Sixty of these a year join the tube sections of an underwater glider's hull, three in each, and must come apart again for service. Both tubes are 220 mm outside, with a sealing bore of 205 mm that runs to 37 mm deep, a 206.6 mm mouth over the first 12.5 mm, and six countersunk holes for M5 screws 9 mm from the end. Sea water at 12.1 MPa surrounds the joint and pushes the tubes together with 460 kN, while inside, covers and a tray bolt to the end faces with M4 screws on a 186 mm circle, and the covers centre in a 174 mm bore.

The ring has a 10 mm land between two 36 mm spigots. The tubes' ends bear on the land with about 460,000 / 3,900 = 118 MPa, which 6061-T6 takes.

Each spigot carries two 3.53 mm O-rings, squeezed by a fifth, behind a collar that fills the tube's wider mouth. The M5 screws lie on the wet side of the seals, so their holes are blind and stop about 3 mm short of the bore. A 20° lead-in starts each spigot into its tube.

Six M4 threads in each end face take covers or tray. Between the threaded zones the bore is hollowed to 190 mm, which saves weight where no screw needs metal.

Two notches in each shoulder take levers, since O-rings hold a joint fast after months at sea. Turning each spigot with its grooves in one chucking keeps them concentric.

The part in CadQuery (millimetres):

```python
"""Joint ring."""

from math import radians, tan
import cadquery as cq

HULL_R = 110
LAND = 10
SPIGOT_L = 36
SEAL_R = 102.5
RING_BORE_R = 87
MOUTH_R, MOUTH_L = SEAL_R + 0.8, 12  # the O-rings pass the screw holes untouched
SPIGOT_R, COLLAR_R = SEAL_R - 0.05, MOUTH_R - 0.05
RING_HALF, HOLLOW_R, HOLLOW_W = LAND / 2 + SPIGOT_L, 95, 16  # the ring is hollowed to leave weight for ballast low in the hull
GROOVE_W = 4.8
GROOVE_R = SEAL_R - 2.8
GROOVES = (17, 25.5)
HULL_SCREWS, HULL_SCREW_IN, RING_TAP_R = 6, 9, 93
PRY_D, PRY_DEPTH, PRY_R = 12.7, 2.5, 104.5  # notches for two levers at each joint, and the radius of their floor
COARSE = {4: 0.7, 5: 0.8}
POINT = tan(radians(31))  # height of a drill's point over its radius


def groove(r, root, start, end):
    return [(r, start), (root, start), (root, end), (r, end)]


def tapped(size, thread, lead=1.0):
    """Cutter for a blind tapped hole, its mouth at the origin and running down -z; lead clears a curved mouth."""
    pitch = COARSE[size]
    core_r = round(size - pitch + 0.01, 1) / 2
    depth = thread + 2 * pitch
    return (
        cq.Workplane("XZ")
        .polyline([
            (0, lead),
            (size / 2, lead),
            (size / 2, -thread),
            (core_r, -thread),
            (core_r, -depth),
            (0, -depth - core_r * POINT),
        ])
        .close()
        .revolve(360, (0, 0, 0), (0, 1, 0))
    )


# From the shoulder to the end: the screws' collar, two O-ring grooves and a 20 degree lead-in.
shoulder = LAND / 2
seals = [p for g in GROOVES for p in groove(SPIGOT_R, GROOVE_R, shoulder + g, shoulder + g + GROOVE_W)]
half = [
    (HULL_R, shoulder - 0.4),
    (HULL_R - 0.4, shoulder),
    (COLLAR_R, shoulder),
    (COLLAR_R, shoulder + MOUTH_L),
    (SPIGOT_R, shoulder + MOUTH_L + 0.8),
    *seals,
    (SPIGOT_R, RING_HALF - 2),
    (SPIGOT_R - 0.7, RING_HALF),
    (RING_BORE_R + 0.8, RING_HALF),
    (RING_BORE_R, RING_HALF - 0.8),
    (RING_BORE_R, HOLLOW_W / 2),
    (HOLLOW_R, HOLLOW_W / 2),
]
ring = (
    cq.Workplane("XZ")
    .polyline(half + [(r, -z) for r, z in half[::-1]])
    .close()
    .revolve(360, (0, 0, 0), (0, 1, 0))
)

# Pry notches, hull screws and end taps of the upper half
cutters = (
    cq.Workplane("XY", origin=(0, 0, shoulder - PRY_DEPTH))
    .polarArray(PRY_R + PRY_D / 2, 30, 360, 2)
    .circle(PRY_D / 2)
    .extrude(PRY_DEPTH + 1)
)
spigot_tap = tapped(5, 10.5).rotate((0, 0, 0), (0, 1, 0), 90).translate((COLLAR_R, 0, shoulder + HULL_SCREW_IN))
ring_tap = tapped(4, 11.5).translate((RING_TAP_R, 0, RING_HALF))
for k in range(HULL_SCREWS):
    angle = 360 * k / HULL_SCREWS
    cutters = cutters.union(spigot_tap.rotate((0, 0, 0), (0, 0, 1), angle))
    cutters = cutters.union(ring_tap.rotate((0, 0, 0), (0, 0, 1), angle + 30))

result = ring.cut(cutters).cut(cutters.mirror("XY"))
```
